- Joins a gimbal's pan motor to its roll motor and turns with the pan, 90° each way.
- Datum: on the roll axis, level with the pan axis; x across, y rearward, z up.
- Pan motor above: its turning face looks down at z 42, axis at x 4, y 0.
- Roll motor: its fixed face looks rearward at y 35, axis at x 0, z 0; the motor lies ahead of it.
- Both motors are 35 mm across, with four M2.5 threads on a 19 mm circle and cables through the shaft in a bush of 8 mm outside diameter.
- Two pressed-in stop pins, 4.2 mm: one upright, 22 mm behind the pan axis; one pointing forward, 23.5 mm below the roll axis.
- The looms come down the pan shaft and must reach the back of the roll motor, through a grommet with an 8 mm neck and 2 mm between its lips.
- Hung load about 0.3 kg; motor torque up to 0.09 N m.
- Outdoors, 100 a year.

Two motor faces at a right angle suggest an L of sheet with one bend. I use 2 mm 5052, which bends at a 2 mm inside radius without cracking and suits the grommet.

The strip is 28 mm wide and centred on the roll axis, so the pan motor's holes sit 4 mm off its middle. The top leg runs from y −14 to the rear leg, whose front face is at y 35. The rear leg goes down to z −29.5, 6 mm past the roll stop pin.

An 8 mm hole at z 30, above the roll motor's rim, takes the looms to the rear side. It is also the weakest section: 3 N hung 36 mm away, on 20 mm of remaining width, gives 8 MPa. The motors' bolt holes are 2.9 mm.

The blank is laser-cut and bent. The two 4.2 mm pin holes are drilled after bending, so the stops sit true to the finished faces.

The part in CadQuery (millimetres):

```python
"""Pan arm."""

import math
import cadquery as cq

CLEAR_M25 = 2.9
PRESS_HOLE = 4.2
BODY_Z = 123
GIMBAL_Z = 52
PAN_X = 4
ARM_T, ARM_W, ARM_CORNER, ARM_BORE, ARM_LOOM = 2, 28, 6, 8, 8
GIMBAL_H = 16
GIMBAL_PCD = 19
DAMPER_GAP = 9
STOP_R = 22
ROLL_STOP_R = 23.5
PLATE_Z = BODY_Z - DAMPER_GAP - 2 * ARM_T
PAN_DROP = PLATE_Z - GIMBAL_H - GIMBAL_Z
ROLL_BACK = 35


def on_diagonals(pcd):
    return [(i * pcd / math.sqrt(8), k * pcd / math.sqrt(8)) for i, k in ((1, 1), (-1, -1), (-1, 1), (1, -1))]


GIMBAL_HOLES = on_diagonals(GIMBAL_PCD)


def motor_face_holes(face):
    return (
        face.circle(ARM_BORE / 2)
        .extrude(ARM_T)
        .pushPoints(GIMBAL_HOLES)
        .circle(CLEAR_M25 / 2)
        .extrude(ARM_T)
    )


PAN_LOOM_Z = PAN_DROP - 12
BACK = ROLL_BACK + ARM_T
FOOT = -ROLL_STOP_R - ARM_CORNER
BEND = 2 * ARM_T  # outside radius: the inside one is one thickness

strip = (
    cq.Workplane("YZ")
    .moveTo(-ARM_W / 2, PAN_DROP)
    .lineTo(BACK - BEND, PAN_DROP)
    .tangentArcPoint((BACK, PAN_DROP - BEND), relative=False)
    .lineTo(BACK, FOOT)
    .lineTo(ROLL_BACK, FOOT)
    .lineTo(ROLL_BACK, PAN_DROP - BEND)
    .tangentArcPoint((BACK - BEND, PAN_DROP - ARM_T), relative=False)
    .lineTo(-ARM_W / 2, PAN_DROP - ARM_T)
    .close()
    .extrude(ARM_W / 2, both=True)
    .edges("(|Z and <Y) or (|Y and <Z)")
    .fillet(ARM_CORNER)
)

pan_face = cq.Workplane("XY", origin=(PAN_X, 0, PAN_DROP - ARM_T))
roll_face = cq.Workplane("XZ", origin=(0, BACK, 0))

arm = (
    strip
    .cut(motor_face_holes(pan_face))
    .cut(motor_face_holes(roll_face))
    .cut(pan_face.center(0, STOP_R).circle(PRESS_HOLE / 2).extrude(ARM_T))
    .cut(roll_face.pushPoints([(0, -ROLL_STOP_R)]).circle(PRESS_HOLE / 2).extrude(ARM_T))
    .cut(roll_face.pushPoints([(0, PAN_LOOM_Z)]).circle(ARM_LOOM / 2).extrude(ARM_T))
)

result = arm
```
